- Roof of a small quadcopter; a 0.55 kg battery is strapped over its middle.
- Rests on eight M3 threaded posts, 5 mm across. From the craft's centre, nose at -x, they stand at (-84.5, ±15.5), (±35.5, ±10) and (100, ±10) mm.
- Two upright camera supports end in tabs, 6 x 2.5 mm, at (-84, ±10.85). They also rise ahead of the deck, flush with its top, with their rear faces there at x = -94.5.
- Antenna socket: 8 mm hole at (89.5, 0), with M2 screws at y ±6.5.
- Screw heads below at (±26.5, ±18.2), 5.7 mm across, must be reachable from above.
- The battery lead comes up behind the middle posts.
- Propellers of 88.9 mm radius turn about (±96.5, ±111.5), near deck height.
- Load: 44 N at full thrust, 162 N in a hard landing.
- First sets are for ground checks, later sets for flight; 10,000 a year in all.

The hard landing governs. Between the middle posts the deck spans 71 mm and is 26 mm wide at its waist. At 2 mm thick, 162 N at mid-span gives 162 x 71 / 4 / 17.3 = 166 MPa. Carbon fibre epoxy bears 600 MPa in bending, so flying decks use it. Ground sets use phenolic laminate of the same thickness. Both are drilled and routed from sheet.

The 26 mm waist also leaves the two screw heads on each side open to a key from above. The deck widens into ears at the posts. The front ears come within 3.6 mm of the propeller sweep, closer than the rest of the outline. The nose stops 0.6 mm behind the front parts of the camera supports.

A rear window almost 18 mm wide passes the battery lead, and a 9 mm wide one in front removes mass. The tab slots are 6.2 x 2.7 mm with relieved corners. Post holes are 3.2 mm, chamfered on top where the screws enter.

The model, in CadQuery:

```python
"""Top deck."""

import math

import cadquery as cq

DECK_T = 2
CAMERA_T = 2.5
M3_HOLE, M2_HOLE = 3.2, 2.2
LEAD_IN = 0.3  # on the side from which a screw of the frame enters a hole
INNER_SCREW = (35.5, 10)
NOSE_SCREW = (-84.5, 15.5)
TAIL_SCREW = (100, 10)
CAMERA_GAP = 19.2  # for a standard 19 mm micro camera
CAMERA_Y = (CAMERA_GAP + CAMERA_T) / 2
TAB_L = 6
TAB_END_PLAY, TAB_SIDE_PLAY = 0.2, 0.2  # in all; the slots' width follows the measured sheet
RELIEF_R = 0.8  # the cutter's run-out in square corners
RELIEF_X, RELIEF_Y = 0.75, 0.25  # its centre from the corner, placed so that it spares the ends of tabs and slots
DECK_TAB_X = -84
DECK_NOSE = [(-85.5, 3.5, 4), (-89.5, 7.5, 4), (-94, 9, 1), (-93.5, 12, 6), (-88, 19.5, 9), (-81.5, 20, 3), (-75.5, 15, 2)]
DECK_SIDE = [(-41, 15, 2), (-39, 16.5, 2), (-32, 16, 3), (-28.5, 13, 2), (28.5, 13, 2), (32, 16, 3), (40.5, 17, 6)]
DECK_TAIL = [(86, 11, 1.5), (91.5, 15.5, 1.5), (104.5, 12.5, 2), (107.5, 6.5, 1), (99.5, 6, 2), (95.5, 0, 2)]
DECK_FRONT_WINDOW = [(-77.5, 0, 1.5), (-73, 4.5, 1.5), (-46, 4.5, 1.5), (-41.5, 0, 1.5)]
DECK_REAR_WINDOW = [(43.5, 0, 2), (50, 9, 2), (76, 4.5, 2), (79, 0, 2)]
ANTENNA_X, ANTENNA_D, ANTENNA_SCREW_Y = 89.5, 8, 6.5


def mirrored(corners):
    """A closed outline from its side y >= 0."""
    return corners + [(x, -y, r) for x, y, r in reversed(corners) if y]


def pair(x, y):
    return [(x, -y), (x, y)]


def four(x, y):
    return pair(-x, y) + pair(x, y)


STANDOFFS = pair(*NOSE_SCREW) + four(*INNER_SCREW) + pair(*TAIL_SCREW)


def rounded_polygon(corners):
    """A routed outline through corners (x, y, radius)."""
    points = [cq.Vector(x, y, 0) for x, y, _ in corners]
    outline = cq.Workplane("XY")
    for i, (x, y, r) in enumerate(corners):
        corner = points[i]
        back = (points[i - 1] - corner).normalized()
        ahead = (points[(i + 1) % len(points)] - corner).normalized()
        half = back.getAngle(ahead) / 2
        start = corner + back * (r / math.tan(half))
        middle = corner + (back + ahead).normalized() * (r / math.sin(half) - r)
        end = corner + ahead * (r / math.tan(half))
        outline = outline.lineTo(start.x, start.y) if i else outline.moveTo(start.x, start.y)
        outline = outline.threePointArc((middle.x, middle.y), (end.x, end.y))
    return outline.close()


def tab_slot():
    """The slot for one tab of a camera plate, with its corners relieved."""
    length, width = TAB_L + TAB_END_PLAY, CAMERA_T + TAB_SIDE_PLAY
    reliefs = (
        cq.Workplane("XY")
        .rarray(length - 2 * RELIEF_X, width - 2 * RELIEF_Y, 2, 2)
        .circle(RELIEF_R)
        .extrude(DECK_T)
    )
    return cq.Workplane("XY").rect(length, width).extrude(DECK_T).union(reliefs)


deck = rounded_polygon(mirrored(DECK_NOSE + DECK_SIDE + DECK_TAIL)).extrude(DECK_T)
for window in (DECK_FRONT_WINDOW, DECK_REAR_WINDOW):
    deck = deck.cut(rounded_polygon(mirrored(window)).extrude(DECK_T))
for x, y in pair(DECK_TAB_X, CAMERA_Y):
    deck = deck.cut(tab_slot().translate((x, y, 0)))

# M3 through holes with a chamfered mouth in the upper face, then the antenna's holes
deck = (
    deck.faces(">Z")
    .workplane(origin=(0, 0, 0))
    .pushPoints(STANDOFFS)
    .cskHole(M3_HOLE, M3_HOLE + 2 * LEAD_IN, 90)
    .pushPoints([(ANTENNA_X, 0)])
    .hole(ANTENNA_D)
    .pushPoints(pair(ANTENNA_X, ANTENNA_SCREW_Y))
    .hole(M2_HOLE)
)

result = deck
```
